- Closes one end of a gas trap's round pressure body and carries its gas connection.
- Datum: the end face of the body tube, aluminium 6061-T6, 60.3 mm outside. Its bore is 55.5 mm for the last 4 mm, with a recess 57.3 mm across and 0.8 mm deep at the face. The joint is permanent, flush, and free of rubber and glue.
- On the axis, a brass fitting with an R 1/4 taper pipe thread (13.16 × 1.337 mm) screws in 8.7 mm, sealed with tape. The shop's lathes cut only parallel inside threads.
- The body is filled through this opening with 1 mm beads, wool and rolled felt discs 55 × 1 mm.
- Gas must spread from an 8 mm filter disc to the whole bore without dead corners.
- Room: up to 100 mm beyond the datum.
- 17 bar working, 26 bar proof, up to 100 °C.
- Yearly need: 8,000.

Spreading the gas and letting poured grains fill the end both call for a dome rather than a flat plate. I turn it from 6061-T6 bar, which welds to the tube.

The dome is 37 mm in radius outside and 34 mm inside, a 3 mm wall. Inside it runs out in a 118° cone, as a drill leaves it. A 12 mm blend leads to a 19 mm neck.

The neck has an 11.5 mm bore for filling and a parallel Rp 1/4 port 12 mm deep, so the fitting's tip stops 3.3 mm short of its end. Outside the thread, 2.9 mm of wall remains.

At the weld, the wall is bored to 2.4 mm for 4 mm to match the tube, and a 57.2 mm lip centres the parts and melts into the root. Stress there is 1.7 × 57.9 ÷ (2 × 2.4) = 20.5 MPa, against about 96 MPa welded yield. The thread ends 58 mm from the seam, away from the heat.

The model, in build123d:

```python
"""Shell. The origin is on the axis at the middle of the whole trap body: the tube's end face is at z = 130, and the neck points to +z."""

from math import acos, cos, degrees, radians, sin, tan
from build123d import *

BARREL_D = 60.3
SHOULDER_AT, NECK_FACE = 147.5, 200  # from the middle
SHOULDER_R = 37
NECK_D = 19
NECK_BLEND_R = 12
WALL = 3
DRILL_POINT = 118
SHOULDER_ANGLE = degrees(acos(1 - (BARREL_D - NECK_D) / 2 / (SHOULDER_R + NECK_BLEND_R)))
ROOM_D, DOME_R = BARREL_D - 2 * WALL, SHOULDER_R - WALL
FUNNEL_D = ROOM_D - 2 * DOME_R * (1 - cos(radians(DRILL_POINT / 2)))  # the inner dome runs out in a drilled cone
FUNNEL_AT = SHOULDER_AT + DOME_R * sin(radians(DRILL_POINT / 2))
POINT_SLOPE = tan(radians(DRILL_POINT / 2))
FUNNEL_TIP = FUNNEL_AT + FUNNEL_D / 2 / POINT_SLOPE
EDGE_BREAK = 0.3
SEAM_AT = 130  # the necks keep their temper, far from the heat
LAND_T, LAND_L, LAND_RUN_OUT = 2.4, 4, 2  # both sides are bored to one wall that a single pass melts through
LIP_D, LIP_L, LIP_PLAY = 57.3, 0.8, 0.1  # centres the shell in the tube, and melts into the root
LAND_D = BARREL_D - 2 * LAND_T
PIPE_D = 13.16
NECK_BORE_D, PORT_L = 11.5, 12
ON_BASE = (Align.CENTER, Align.CENTER, Align.MIN)


def room(start, end):
    """The inside of the body between two places on its axis."""
    with BuildPart() as solid:
        with BuildSketch(Plane.XZ):
            with BuildLine():
                bore = Polyline((0, 0), (ROOM_D / 2, 0), (ROOM_D / 2, SEAM_AT - LAND_L - LAND_RUN_OUT),
                                (LAND_D / 2, SEAM_AT - LAND_L), (LAND_D / 2, SEAM_AT + LAND_L),
                                (ROOM_D / 2, SEAM_AT + LAND_L + LAND_RUN_OUT), (ROOM_D / 2, SHOULDER_AT))
                dome = JernArc(bore @ 1, (0, 1), DOME_R, DRILL_POINT / 2)
                Polyline(dome @ 1, (0, FUNNEL_TIP), (0, 0))
            make_face()
        revolve(axis=Axis.Z)
        Cylinder(NECK_BORE_D / 2, NECK_FACE, align=ON_BASE)
        mirror(about=Plane.XY)
        with Locations((0, 0, start)):
            Cylinder(BARREL_D / 2, end - start, align=ON_BASE, mode=Mode.INTERSECT)
    return solid.part


with BuildPart() as shell:
    with BuildSketch(Plane.XZ):
        with BuildLine():
            skirt = Polyline((0, SEAM_AT), (BARREL_D / 2, SEAM_AT), (BARREL_D / 2, SHOULDER_AT))
            shoulder = JernArc(skirt @ 1, (0, 1), SHOULDER_R, SHOULDER_ANGLE)
            blend = JernArc(shoulder @ 1, shoulder % 1, NECK_BLEND_R, -SHOULDER_ANGLE)
            Polyline(blend @ 1, (NECK_D / 2, NECK_FACE), (0, NECK_FACE), (0, SEAM_AT))
        make_face()
    revolve(axis=Axis.Z)
    chamfer(shell.edges().sort_by(Axis.Z)[-1], EDGE_BREAK)
    with Locations((0, 0, SEAM_AT - LIP_L)):
        Cylinder((LIP_D - LIP_PLAY) / 2, LIP_L, align=ON_BASE)
    add(room(0, NECK_FACE), mode=Mode.SUBTRACT)
    with Locations((0, 0, NECK_FACE)):
        CounterSinkHole(PIPE_D / 2, PIPE_D / 2 + EDGE_BREAK, PORT_L, 90)

result = shell.part
```
